- Carries a stirrer motor under a heated 316 tank that is passivated after welding.
- Datum: the tank's flat underside, on the motor's axis.
- The motor's mounting face lies 28 mm below. Its flange is 57 mm square and 5 thick, with four 4.5 mm holes on a 47 mm square.
- On the shaft sits a 44 mm disc, from 1.5 to 19.5 mm below the datum. Motor and disc go in and out from below as one unit.
- A drain valve begins 53 mm behind the axis.
- The motor weighs 0.47 kg and gives 15 W at 120 rpm, so 15 / (2π x 2) = 1.2 N m.
- The tank's earth wire needs an M4 screw point here, reached from the right.
- Surroundings reach 70 °C. 400 a year.

A motor bolted straight to the tank would leave no room for the disc, so it hangs from a folded U whose legs weld to the underside. The U is 2.66 mm sheet, 90 mm wide and 28 high. 304 welds to the tank and is passivated with it; plain steel would need paint.

A 47 mm hole in the web lets the 44 mm disc through with 1.5 mm all round, so the motor comes out without first taking the disc off.

The four motor holes are 5.4 mm, for M4 clinch nuts. These must be the hardened stainless kind made for stainless sheet, as common ones are too soft to press into 304. Threads cut in the sheet would have under four turns, and fixed nuts let the screws be driven from below with one tool. The 90 mm width keeps the nuts 12 mm clear of the bends. A fifth nut in the right leg takes the earth screw.

At 64 mm deep the web supports the motor flange out to its edges and stays 21 mm from the drain valve.

The model, in CadQuery:

```python
"""Motor cradle.

The origin is on the motor's axis at its mounting face, 28 mm below the tank's
underside; z points up to the tank and x to the right.
"""

import cadquery as cq

T_BRACKET = 2.66
DISC_D = 44
CRADLE_H = 28
MOTOR_HOLES = 47

CLINCH = {3: (4.2, 6.3, 1.5), 4: (5.4, 7.9, 2)}  # hole, body, height


def folded(t, width, depth, height, r=None):
    """Sheet bent up at both ends into a channel, with its outer sizes."""
    r = r or t
    outer = (
        cq.Workplane("XY")
        .box(width, depth, height, centered=(True, True, False))
        .faces("<Z")
        .edges("|Y")
        .fillet(r + t)
    )
    inner = (
        cq.Workplane("XY", origin=(0, 0, t))
        .box(width - 2 * t, depth, height, centered=(True, True, False))
        .faces("<Z")
        .edges("|Y")
        .fillet(r)
    )
    return outer.cut(inner)


cradle = (
    folded(T_BRACKET, 90, 64, CRADLE_H)
    .copyWorkplane(cq.Workplane("XY"))
    .circle((DISC_D + 3) / 2)
    .cutThruAll()
    .copyWorkplane(cq.Workplane("XY"))
    .rarray(MOTOR_HOLES, MOTOR_HOLES, 2, 2)
    .circle(CLINCH[4][0] / 2)
    .cutThruAll()
    .copyWorkplane(cq.Workplane("YZ", origin=(45, 0, 17)))
    .circle(CLINCH[4][0] / 2)
    .cutBlind(-3)
)

result = cradle
```
